Design the outlet on top of a disinfecting robot. Users turn it to aim the mist and pull it off to rinse it. It should throw the mist upward, leaning about 20 degrees to one side.

The datum is the top of the plate that it rests on, around a 42 mm hole. A fixed pipe, 39.8 mm outside and 32 mm bore, rises 23.5 mm above that plate, with a 37 × 2 mm O-ring centred 13.5 mm up; that ring is the only thing that seals and holds it. Around it lies a grille with a 48 mm hole, its face 23.5 mm up. The mist contains chlorine or peroxide, and the part will be dropped on hard floors. Production is 2,000 a year.

Dropping and disinfectant both point to PP, which is tough and resistant. I mould it in two outer halves with a core pin from each end.

The pins decide the bend. At 21 degrees, with the mouth's centre only 18 mm off the axis, two straight pins can meet inside and still leave an open passage. A sharper bend would narrow it where they meet.

The lower part is a straight barrel, 45 mm outside, so it turns in the grille's hole with 1.5 mm to spare all round. Its socket is about 40.3 mm in bore and squeezes the O-ring by some 0.36 mm. The socket's foot flares out, so the nozzle finds the pipe and doesn't cut the ring. A shoulder 29.5 mm up stays clear of the pipe's end.

Above the grille the tube narrows to 38 mm outside at the mouth. The whole piece is about 91 mm high, which leaves plenty to grip.

The model, in FreeCAD:

```python
"""Nozzle.

Heights are above the floor that the robot stands on: the plate under the nozzle, the brief's datum, lies at z = 738.5 (GUIDE_Z + UPPER_WALL).
The z axis is the pipe's, and the mouth leans toward +y.
"""

import math
import FreeCAD as App
import Part
from FreeCAD import Vector

UPPER_WALL = 3.5
GUIDE_Z = 735
NOZZLE_ROWS = [(768, 0, 22.5, 0), (785, 1.5, 22.3, 6), (803, 7, 21, 14), (823, 18, 19, 21)]  # z, set-back, radius, tilt
NOZZLE_WALL = 2.3
PIPE_SOCKET = 40.3


def tan(degrees):
    return math.tan(math.radians(degrees))


def nozzle_body(inset):
    """The bend's outside, or what lies an inset within it, past both ends."""
    sections = []
    for k, (z, back, radius, tilt) in enumerate(NOZZLE_ROWS):
        past = inset * (k == len(NOZZLE_ROWS) - 1) - inset * (k == 0)
        turn = App.Rotation(Vector(1, 0, 0), -tilt)
        section = Part.Wire(Part.makeCircle(radius - inset))
        section.Placement = App.Placement(Vector(0, back, z) + turn.multVec(Vector(0, 0, past / 2)), turn)
        sections.append(section)
    return Part.makeLoft(sections, True, False, False, 8)


def nozzle_pin():
    """The upright core pin that enters by the mouth."""
    (shoulder, *_), (top, back, radius, tilt) = NOZZLE_ROWS[0], NOZZLE_ROWS[-1]
    sections = []
    for z in (shoulder, top + 20):
        bore = radius - NOZZLE_WALL - 0.2 - (top - z) * tan(0.6)
        ellipse = Part.Ellipse(Vector(0, back, z), bore, bore * math.cos(math.radians(tilt)))
        sections.append(Part.Wire(ellipse.toShape()))
    return Part.makeLoft(sections, True, True)


def nozzle_bores():
    """What two upright core pins leave: the socket for the mist pipe with the front of the bend, and its back from the mouth."""
    seat, socket, shoulder, top = GUIDE_Z + UPPER_WALL, PIPE_SOCKET / 2, NOZZLE_ROWS[0][0], NOZZLE_ROWS[-1][0]
    bend = nozzle_body(NOZZLE_WALL)
    height = top + 20 - (shoulder - 2)
    peg = Part.makeCone(socket - 0.4, socket - 0.4 - height * tan(0.6), height, Vector(0, 0, shoulder - 2))
    lead_in = Part.makeCone(socket + 1.2, socket + 0.1, 2, Vector(0, 0, seat - 1))
    pipe = Part.makeCone(socket + 0.1, socket - 0.15, shoulder - seat - 1, Vector(0, 0, seat + 1))
    lower = bend.common(peg).fuse(lead_in.fuse(pipe)).removeSplitter()
    return lower, nozzle_pin().common(bend)


seat, shoulder = GUIDE_Z + UPPER_WALL, NOZZLE_ROWS[0][0]
nozzle = Part.makeCylinder(NOZZLE_ROWS[0][2], shoulder - seat, Vector(0, 0, seat))
nozzle = nozzle.fuse(nozzle_body(0)).removeSplitter()
for bore in nozzle_bores():
    nozzle = nozzle.cut(bore)

result = nozzle
Part.show(result)
```
